A crank drives an upright push rod through this block, once a second. The origin is the rod's axis, at the block's mid-height, with y toward the motor.

- Rod: 8 mm. The block must slide on it, because an overload spring pushes up from below and a clip on the rod stops the block from above.
- Guide rod: 6 mm, parallel, at x = 27. It only keeps the block from turning.
- Crank: 15 mm throw. Its 5 mm pin reaches from y = 13 to y = 7.
- A proximity sensor looks for a steel screw head (2.9 tapping screw) at x = −27, on the motor side.
- Force: 34 N at mid-stroke, 56 N at most.
- At the top of the stroke a bush stands 12 mm above the origin, and the clip takes 0.7 of that.

It should run without oil. 500 a year.

Running dry on steel rods and a steel pin points to acetal, milled from bar: 66 by 19 by 20 mm.

The crank pin works in a cross slot 38 long, 5.1 wide and 6 deep. The pin needs 30 + 5 = 35 mm, so 1.5 mm is spare at each end. It engages 5 mm deep, and 56 N on 5 × 5 mm is 2.2 MPa. Behind the slot, about 2 mm is left to the rod's bore.

At mid-stroke the pin pushes 15 mm to the side of the rod's axis and 9.5 mm toward the motor, 17.8 mm in all: 34 × 17.8 = 605 N mm. Over the 20 mm height that is about 30 N at each end of the bore. The same height leaves 1.3 mm above the clip.

The rod's bore is 8.1 mm. The guide's is 6.4, loose enough that the two rods do not bind. Both are reamed in one set-up. A 2.3 mm hole takes the sensor's screw.

The part in CadQuery (millimetres):

```python
"""Yoke."""

import cadquery as cq

YOKE_W, YOKE_H, YOKE_FRONT, YOKE_REAR, YOKE_SLOT, YOKE_SLOT_DEPTH = 66, 20, -7, 12, (38, 5.1), 6
GUIDE_X = 27
GUIDE_D = 6
HOME_X = -27
TAPPING_PILOT = 2.3
ROD_D = 8
YOKE_BORES = [(ROD_D + 0.1, 0), (GUIDE_D + 0.4, GUIDE_X)]

part = cq.Workplane("XY", origin=(0, YOKE_FRONT, 0)).box(
    YOKE_W, YOKE_REAR - YOKE_FRONT, YOKE_H, centered=(True, False, True)
)
for d, x in YOKE_BORES:
    part = part.cut(cq.Workplane("XY").center(x, 0).circle(d / 2).extrude(YOKE_H, both=True))

rear = cq.Workplane("XZ", origin=(0, YOKE_REAR, 0))
part = part.cut(rear.slot2D(*YOKE_SLOT).extrude(YOKE_SLOT_DEPTH))
part = part.cut(
    cq.Workplane("XZ").center(HOME_X, 0).circle(TAPPING_PILOT / 2).extrude(YOKE_REAR, both=True)
)  # the home sensor sees this screw's head

result = part
```
